Inside a pellet stove's firebox, 550 mm wide and 247 mm deep, a removable deck carries the firepot and baffle, about 15 kg in all, and needs a fixed seat that also closes the gap round it between fire above and incoming air below. Measured from the front wall, the deck runs from 7 to 240 mm; it is 522 mm wide to 150 mm back and 500 mm wide behind that, and four M6 bolts hold it at 252 mm either side of the centreline, 52 and 137 mm back. Mechanism about 350 x 140 mm, centred 97 mm back, hangs under the deck and must pass down through the seat. We build 2,000 stoves a year, one seat in each.

A closed ring does both jobs: it bears the deck all round and blocks air from slipping past it. I cut it by laser from 6.35 mm S235 plate, to be welded to the firebox walls and painted with them.

The opening is 486 x 215 mm with 8 mm corners, so the hanging mechanism passes easily. Front and back rims are 16 mm wide, and the deck laps them by 9 mm. At the sides the rims are 32 mm, because the bolts sit there: each M6 thread has 9 mm from its centre to the opening.

The thickness comes from those threads. At 1 mm pitch the plate gives six turns, so the deck bolts down from above without nuts that nobody could reach. Four separate strips would use less plate, but they would leave corner joints to seal.

The model, in CadQuery:

```python
"""Ledge.

Z is up. The origin is on the firebox's centreline, 162 mm behind the front wall's inner face; the ledge's underside is at z = 283.
"""

import cadquery as cq

G11 = 3.04
P6 = 6.35
BOX_X = 278
BOX_FRONT = -165
BOX_BACK = 85
IN_X = BOX_X - G11
IN_FRONT = BOX_FRONT + G11
LEDGE_Z = 283
LEDGE = (29, 16)
BOTH = (-1, 1)
DECK_BOLTS = [(i * 252, y) for i in BOTH for y in (-110, -25)]


def pane(half, span, inset=0):
    """A rectangular plate, centred on x = 0, between two limits in y."""
    width, height = 2 * (half - inset), span[1] - span[0] - 2 * inset
    return cq.Workplane("XY", origin=(0, sum(span) / 2, LEDGE_Z)).rect(width, height).extrude(P6)


opening = pane(IN_X - LEDGE[0] + LEDGE[1] - 3, (IN_FRONT, BOX_BACK), LEDGE[1]).edges("|Z").fillet(8)

ledge = (
    pane(IN_X, (IN_FRONT, BOX_BACK))
    .cut(opening)
    .faces(">Z")
    .workplane(origin=(0, 0, 0))
    .pushPoints(DECK_BOLTS)
    .hole(6)
)

result = ledge
```
